A hub-motor wheel of an indoor robot needs its tread: 200 a year, for hard, dry floors. It sits on an aluminium drum 138 mm across, between two flanges 146 mm across and 3 mm thick, whose inner faces are 40 mm apart. The axle runs 82.5 mm above the floor, and the wheel passes through a slot 58 mm wide in the base plate. It is pressed down with 120 N, or 240 N on a door sill, and passes on a peak torque of 12 N m.

The axle's height sets the outside at 165 mm. At 46 mm the tyre is as wide as drum and flanges together, and leaves 6 mm to each side of the slot.

I press it in natural rubber, for grip, as one solid ring: nothing can go flat. The section is 13.5 mm thick on the drum. It steps out over both flanges with 0.3 mm of clearance, so 9.2 mm of rubber keeps their metal off the floor. The tread's corners have 7 mm radii.

The bore is moulded at 137 mm, 1 mm under the drum. A bore of 138.1 mm would leave a film of 0.05 mm for adhesive, but pressed rubber doesn't hold that: at this size it strays by some 0.8 mm either way, so a large bore would stand 0.45 mm off the drum and starve the bond. At 137 mm even the largest, 137.8 mm, grips the drum, and the smallest stretches by only 1.3%. The stretch carries the tread and the steps over the flanges outward too, so their diameters are also moulded 1 mm smaller: the outside leaves the mould at 164 mm and comes to about 165 mm on the drum. At peak torque the bond carries 12,000/69 = 174 N on 17,300 mm², only 0.01 MPa. The section is symmetrical, so the mould is two like halves, parted at the middle.

The model, in build123d:

```python
"""Tyre."""

from build123d import *

TYRE_D = 165
TYRE_W = 46
DRUM_D = 138
FLANGE_D = 146
FLANGE_T = 3
DRUM_END = TYRE_W / 2 - FLANGE_T
STRETCH = 1  # on the drum; every diameter is moulded this much smaller

with BuildPart() as tyre:
    with BuildSketch(Plane.XZ) as section:
        with Locations(((FLANGE_D - STRETCH) / 2 + 0.3, 0)):
            Rectangle((TYRE_D - FLANGE_D) / 2 - 0.3, TYRE_W, align=(Align.MIN, Align.CENTER))
        fillet(section.vertices().group_by(Axis.X)[-1], 7)
        with Locations(((DRUM_D - STRETCH) / 2, 0)):
            Rectangle(6, 2 * DRUM_END, align=(Align.MIN, Align.CENTER))
    revolve(axis=Axis.Z)

result = tyre.part
```
